The needle of a bench autosampler is pressed into a plastic seat with 34 N; this block, 800 a year, holds that seat and a wash well and catches their spills of water, methanol or acetonitrile. From the needle's axis, a drive frame's face stands at y 10 with M3 threads at x ±15, z 0, which can be 1.5 mm off sideways and must be matched with hand tools; the seat has a 9.94 mm shank, 11 mm long, under a 12 mm head, the well is 6.08 mm across at y -11, and a leak cup below is open over x ±12, y -13 to 8. The block must also keep a lift-off cover from turning: the cover's rim crosses y -13 to -16 and has a 22 mm slot, and a tray's edge lies beneath it at z -11.

Seat and well share one basin, 17.5 x 23 mm and 6 mm deep, so that the well's overflow and any leak at the seat end up together. A 4 mm hole beside the seat drains it into the cup.

The block is milled from acetal, which stands these solvents and gives enough for the 6.08 mm well to be pressed into a 6 mm hole. The seat drops into a 10 mm hole, rests on its head and is held by an M3 screw from the side.

Two slots let the block shift 1.5 mm either way. The fitter lowers the needle into the seat, then tightens, and needs no rig. The seat's load adds only 34 x 10 / 12 / 2 = 14 N of pull to each screw, as the block bears on its lower edge 12 mm below them.

A nose 21 mm wide enters the cover's slot with 0.5 mm on each side. It reaches y -17, just through the rim, and passes 3 mm above the tray's edge.

The model, in build123d:

```python
"""Seat block. x and y run from the needle's axis; z 0 is the block's underside, 12 mm below the frame's threads, where the brief has its z 0."""

from build123d import *

FLOOR = 22
SLOT_W = 22
TIP_HOLES = [(-15, -81), (15, -81)]
SEAT_R = 160
RADIAL_R = 170
SEAT_Z, BLOCK_H, BLOCK_Y, NOSE = 91, 17, (-9, RADIAL_R - SEAT_R), (SLOT_W / 2 - 0.5, 8, 4)  # nose: half width, length, underside
SEAT_SET, BASIN, BASIN_Y, BASIN_Z, BASIN_DRAIN = 3, (17.5, 23), -4, 11, (-6.5, -5.5)
WASH_Y = -11
WASH_Z = 6
SEAT_FLAT = (4.5, BASIN_Z / 2)
CUT = Mode.SUBTRACT
ACROSS = Plane.XZ  # x, z; its height runs toward -y


def block(xs, ys, zs, mode=Mode.ADD):
    with Locations((xs[0], ys[0], zs[0])):
        Box(xs[1] - xs[0], ys[1] - ys[0], zs[1] - zs[0], align=Align.MIN, mode=mode)


def boss(d, z0, z1, at=((0, 0),), on=Plane.XY, mode=Mode.ADD):
    with Locations(*[on.location * Pos(u, v, (z0 + z1) / 2) for u, v in at]):
        Cylinder(d / 2, abs(z1 - z0), mode=mode)


def bore(d, z0, z1, at=((0, 0),), on=Plane.XY):
    boss(d, z0, z1, at, on, CUT)


def prism(shape, z0, z1, on=Plane.XY, mode=Mode.ADD, taper=0):
    extrude(on.offset(z0) * shape, z1 - z0, dir=on.z_dir, mode=mode, taper=taper)


def windows(w, h, at=((0, 0),), r=0):
    with BuildSketch() as shape, Locations(*at):
        RectangleRounded(w, h, r) if r else Rectangle(w, h)
    return shape.sketch


def oblongs(d, run, at=((0, 0),), turn=0):
    with BuildSketch() as shape, Locations(*at):
        SlotCenterToCenter(run, d, turn)
    return shape.sketch


front, back = BLOCK_Y
with BuildPart() as seat:
    block((-20, 20), BLOCK_Y, (0, BLOCK_H))
    block((-NOSE[0], NOSE[0]), (front - NOSE[1], front), (NOSE[2], BLOCK_H))  # nose that keys the cover
    prism(windows(*BASIN, [(0, BASIN_Y)], 5), BASIN_Z, BLOCK_H, mode=CUT)  # takes the wash well's overflow and leaks of the seat
    bore(4, 0, BASIN_Z, [BASIN_DRAIN])
    bore(10, 0, BASIN_Z)
    bore(6, WASH_Z, BASIN_Z, [(0, WASH_Y)])
    bore(3, 0, 20, [(0, SEAT_FLAT[1])], Plane.YZ)
    prism(oblongs(3.4, SEAT_SET, [(x, FLOOR - v - SEAT_Z) for x, v in TIP_HOLES]), -back, -front, ACROSS, CUT)  # tightened with the needle in the seat

result = seat.part
```
